- Job: supports the tail of a backrest post inside a bar stool's round seat pan. A second block, 12 mm high and grooved to the same depth, presses on the tail from above. It is fixed under the seat board, which battens hold 52 mm above the pan's floor.
- Datum: the pan's floor and the seat's vertical axis.
- Tail: 25.4 mm round steel tube, level, centre line 32.5 mm above the floor and 148.5 mm to the side of the axis.
- Two vertical M6 bolts, 84 mm apart and evenly spaced about the middle, pass through floor, block, tail and upper block.
- The floor is flat out to a radius of 168 mm, then curves up into the wall.
- Load: leaning on the back puts 87 Nm into the tail, a push and a pull of 1,040 N at the bolts. The bolts must be able to clamp the tube tight.
- Dry, hidden.
- 4,000 a year.

A hidden block that only carries pressure can be plywood, which is cheap, and whose crossed layers resist splitting along the bolt holes. It is sawn, drilled and grooved.

The block is 25 mm high and 25 mm wide. Its groove has the tube's own 12.7 mm radius and is 5.2 mm deep, so the tail rests on a strip 20.5 mm wide instead of a line, with 19.8 mm of wood below. Most of the tube stands above the block. The upper block therefore can't meet this one, and the bolts squeeze the tube.

It is 145 mm long on the side toward the seat's axis, which carries the groove well past both bolts. A square block of that length would run up the curve of the pan. The ends are mitred at 45°, to 95 mm on the outer side, and the corners then just stay on the flat floor.

The bolt holes are 6.6 mm, close enough to keep block and tail in line.

The model, in FreeCAD:

```python
"""Lower cradle.

Z = 0 is the pan's floor. The origin is midway between the bolts; the seat's axis is 148.5 mm from it, toward -Y.
"""

import FreeCAD as App
import Part
from FreeCAD import Vector

tube_d = 25.4
tube_r = tube_d / 2
m6_hole = 6.6
batten_h = 52
tail_end, tail_screw_y = 60, 42
cradle_w, lower_cradle_h, upper_cradle_h = 25, 25, 12
cradle_depth = (lower_cradle_h + tube_d + upper_cradle_h - batten_h) / 2
height = lower_cradle_h

# 45 degree ends: each side comes in by the full width of the cradle
half_long = tail_end + cradle_w / 2
half_short = tail_end - cradle_w / 2

outline = Part.makePolygon(
    [
        Vector(-half_long, -cradle_w / 2, 0),
        Vector(half_long, -cradle_w / 2, 0),
        Vector(half_short, cradle_w / 2, 0),
        Vector(-half_short, cradle_w / 2, 0),
        Vector(-half_long, -cradle_w / 2, 0),
    ]
)
body = Part.Face(outline).extrude(Vector(0, 0, height))

tube = Part.makeCylinder(
    tube_r,
    3 * tail_end,
    Vector(-3 * tail_end / 2, 0, height - cradle_depth + tube_r),
    Vector(1, 0, 0),
)

screw_holes = [
    Part.makeCylinder(m6_hole / 2, height, Vector(x, 0, 0))
    for x in (-tail_screw_y, tail_screw_y)
]

result = body.cut(tube).cut(screw_holes)
Part.show(result)
```
